We want the sheet that forms the top and rear wall of a drilling rig's diesel tank. The tank measures 800 mm from front to rear, 850 mm across and 720 mm high. The lower sheet makes its bottom and front. Two 5 mm plates close the ends, with 840 mm between their inner faces.

From the top rear edge, at the middle of the tank's width:
- a filler neck, 100 mm in diameter, comes up through the top 650 mm forward
- two fuel fittings with 59.6 mm shanks enter the rear wall 100 and 600 mm below the edge, both 300 mm to the side away from the exhaust

The load is the fuel's own weight as it surges on rough ground. The tank must stay tight for the life of the rig. We build 12 rigs a year.

A tank leaks at its seams, so one folded sheet replaces two plates and removes the weld along the top rear edge. The sheet is 5 mm S235, which folds and welds easily and is stiff enough here without ribs.

It is 840 mm long, to fit between the end plates. The top leg is 800 mm and the rear leg 715 mm, so it ends on the 5 mm bottom sheet. The inner bend radius is 7.5 mm, one and a half times the thickness.

All three holes are cut while the sheet is flat. The filler's is 100.4 mm and each fitting's is 60 mm, which leaves a few tenths to slip the parts in before they are welded. The two fittings' holes lie one above the other, 120 mm from the sheet's end.

The model, in build123d:

```python
"""Fuel tank top, from the top rear edge at the end away from the exhaust: x points forward, y down and z across the tank."""

import math
from build123d import *

X, Y, Z = Vector(1, 0, 0), Vector(0, 1, 0), Vector(0, 0, 1)
ADD, CUT = Mode.ADD, Mode.SUBTRACT
TANK, TANK_T, TANK_X, TANK_YS = (800, 850, 720), 5, 5200, (-200, 680)
FILLER_X = 4950
FUEL_PORT_D = 60
FUEL_PORT_Y = 100
FUEL_PORT_ZS = (120, 620)


def aim(at, way, across=None):
    """The place at a point whose z runs along a way."""
    return Location(Plane(at, x_dir=across, z_dir=way))


def outline(corners, plane=Plane.XY):
    """A sketch through corners (x, y) or (x, y, radius)."""
    marks = []
    for before, corner, after in zip(corners[-1:] + corners[:-1], corners, corners[1:] + corners[:1]):
        at = Vector(corner[:2])
        back, on = (Vector(before[:2]) - at).normalized(), (Vector(after[:2]) - at).normalized()
        if len(corner) == 2:
            marks.append([at])
            continue
        r, half = corner[2], math.radians(back.get_angle(on)) / 2
        marks.append([at + back * (r / math.tan(half)), at + (back + on).normalized() * (r / math.sin(half) - r), at + on * (r / math.tan(half))])
    with BuildSketch(plane) as sketch:
        with BuildLine():
            for mark, following in zip(marks, marks[1:] + marks[:1]):
                if len(mark) == 3:
                    ThreePointArc(*mark)
                if (following[0] - mark[-1]).length > 1e-6:
                    Line(mark[-1], following[0])
        make_face()
    return sketch.sketch


def plate(t, corners, z=0, mode=ADD):
    extrude(outline(corners, Plane.XY.offset(z)), amount=t, dir=Z, mode=mode)


def rounds(d, starts, way, length, mode=ADD):
    with Locations(*(aim(start, way) for start in starts)):
        Cylinder(d / 2, length, align=(Align.CENTER, Align.CENTER, Align.MIN), mode=mode)


def tank_shell():
    """An angle along z: two of them make the tank's four long sides."""
    w, h, t = TANK[0], TANK[2] - TANK_T, TANK_T
    plate(TANK[1] - 2 * t, [(0, h), (0, 0, 2.5 * t), (w, 0), (w, t), (t, t, 1.5 * t), (t, h)])


TANK_REAR = TANK_X + TANK[0] / 2
TANK_MID = TANK[1] / 2 - TANK_T


def tank_top(port_d, port_zs, aside=0):
    tank_shell()
    rounds(100.4, [(TANK_REAR - FILLER_X, 0, TANK_MID)], Y, TANK_T, CUT)
    rounds(port_d, [(0, TANK[2] - z, TANK_MID - aside) for z in port_zs], X, TANK_T, CUT)


with BuildPart() as p:
    tank_top(FUEL_PORT_D, FUEL_PORT_ZS, FUEL_PORT_Y - TANK_YS[0])

result = p.part
```
